One person carries this 4.2 kg tank-top unit by a handle on its cover. The cover is 1.5 mm sheet, flat on top, with two 5 mm holes 101.6 mm apart; the inside can be reached until the cover is fitted to its base. Lock washers 0.9 mm thick go inside.

Design for a lift of 80 N, which allows for a jerk. Four gloveless fingers must pass under the grip. Nothing may stand more than 45 mm above the cover, because the unit goes under a machine bed. Hands and surroundings are oily, and coolant splashes. Quantity: 1,500 a year.

I bend the handle from one 8 mm rod of stainless 316, so there are no joints to trap coolant. It stands 32 mm high, which leaves 24 mm under the grip and 93.6 mm between the legs, enough for four fingers.

Taken as a beam simply held at its ends, the grip sees 80 × 101.6 / 4 = 2,030 N·mm. Over a section modulus of 50 mm³ that is 40 MPa, far below yield.

The inside bend radius is 8 mm, one rod diameter. Both ends are tapped M4, 9 mm deep in a 12 mm drilling, so the screws come from inside the cover and nothing shows on top. An M4 × 10 screw keeps 7.6 mm of thread after washer and sheet. The straight legs are 16 mm long, so the drilling ends 4 mm before the bend.

CAD program (build123d, mm):

```python
"""Handle."""

from build123d import *

M4 = 4
M4_CORE = 3.3
HANDLE_D = 8
HANDLE_SPAN = 101.6
HANDLE_H = 32
HANDLE_R = 12
HANDLE_TAP, HANDLE_DRILL = 9, 12

x, z = HANDLE_SPAN / 2, HANDLE_H - HANDLE_D / 2
with BuildPart() as handle:
    with BuildLine(Plane.XZ):
        FilletPolyline((-x, 0), (-x, z), (x, z), (x, 0), radius=HANDLE_R)
    with BuildSketch():
        with Locations((-x, 0)):
            Circle(HANDLE_D / 2)
    sweep()
    with Locations(Plane.YX), GridLocations(0, HANDLE_SPAN, 1, 2):
        CounterBoreHole(M4_CORE / 2, M4 / 2, HANDLE_TAP, HANDLE_DRILL)

result = handle.part
```
